Where a pipette's plunger stops on its way up decides the dose. The factory sets that stop by weighing, with the pipette assembled, and it must then stay put for life. Heights are from the stop face.

- Fixed tube of PPS-GF40: M17 x 0.75 thread from -8.6 to +0.4 mm.
- Plunger: a 4 mm rod, steadied here; its 7 mm clip rises against the stop face with 3.7 N.
- Lower spring: 13.9 mm outside, pushes up on the stop's level with 10.6 N.
- Return spring: 10.2 mm outside, stands at +2 mm and pushes down with up to 1.3 N.
- A trimming ring below, 15.2 mm across with its top at -8.2 mm, must be stopped after rising 0.6 mm.
- Access: only a pin, through a 3.6 mm side hole at +3.4 mm.
- The button's skirt comes down to +7.9 mm.
- 1% of the dose is 0.04 mm.
- Steamed at 121 °C; 20,000 a year.

Since 0.04 mm is 1% of the dose, the stop must not creep in the steam. Glass-filled PPS stays stiff there, and it expands with the tube, which is of the same material. The part is moulded, thread included.

A 2 mm floor does most of the work. The clip and the lower spring bear on its underside, the return spring stands on top, and a 4.2 mm hole steadies the rod. The springs leave at least about 9 N upward at all times, so the thread rests on one flank while it is set. Thread lock then fixes it.

Below the floor a skirt houses the lower spring in a 14.2 mm pocket. It ends at -7.6 mm, where it stops the trimming ring.

Above the thread stands a ring with 25 flutes for the pin. One flute moves the stop 0.75 / 25 = 0.03 mm, less than 1% of the dose. The ring ends 2.5 mm below the button's lowest point.

The part in build123d (millimetres):

```python
"""Calibration screw. Its origin is at the skirt's lower end, so the stop face is at z = 7.6. The Z_ constants count from the pipette's lower end."""

from build123d import *

UP = (Align.CENTER, Align.CENTER, Align.MIN)
STROKE = 4
Z_PLUGS = (186, 201)
Z_STOP = 170
Z_SCREW = 190
WEB, CLIP_T, CAGE = 2, 0.6, 23  # floor, thickness of the plunger's clip, space between that clip and a second one lower down
Z_COLLAR = Z_STOP + STROKE
Z_TOP_STOP = Z_COLLAR + CAGE + CLIP_T
ROD_D = 4
SCREW_D = 17
SCREW_L = 8.5
CLICKS = 25


def profile(*points, rounds=()):
    """A half section (radius, height) to revolve; rounds are (index of a point, radius)."""
    with BuildSketch(Plane.XZ) as section:
        Polygon(*points, align=None)
        for k, radius in rounds:
            fillet(section.vertices().sort_by_distance((*points[k], 0))[0], radius)
    return section.sketch


def flutes(r, low, top):
    """Notches round a ring, for the pin that turns it."""
    with BuildPart() as notches:
        with Locations((0, 0, low)), PolarLocations(r, CLICKS):
            Cone(0.55, 0.63, top - low, align=UP)
    return notches.part


r, stop, top = SCREW_D / 2, Z_TOP_STOP - Z_SCREW, Z_PLUGS[1] + 2 - Z_SCREW
with BuildPart() as screw:
    revolve(profile((7.16, 0), (r - 0.4, 0), (r, 0.4), (r, SCREW_L), (7.9, SCREW_L), (7.84, top), (6, top), (5.9, stop + WEB),
                    (ROD_D / 2 + 0.12, stop + WEB), (ROD_D / 2 + 0.1, stop), (7.08, stop), rounds=[(7, 0.6)]), Axis.Z)
    add(flutes(7.9, stop + WEB, top), mode=Mode.SUBTRACT)

result = screw.part
```
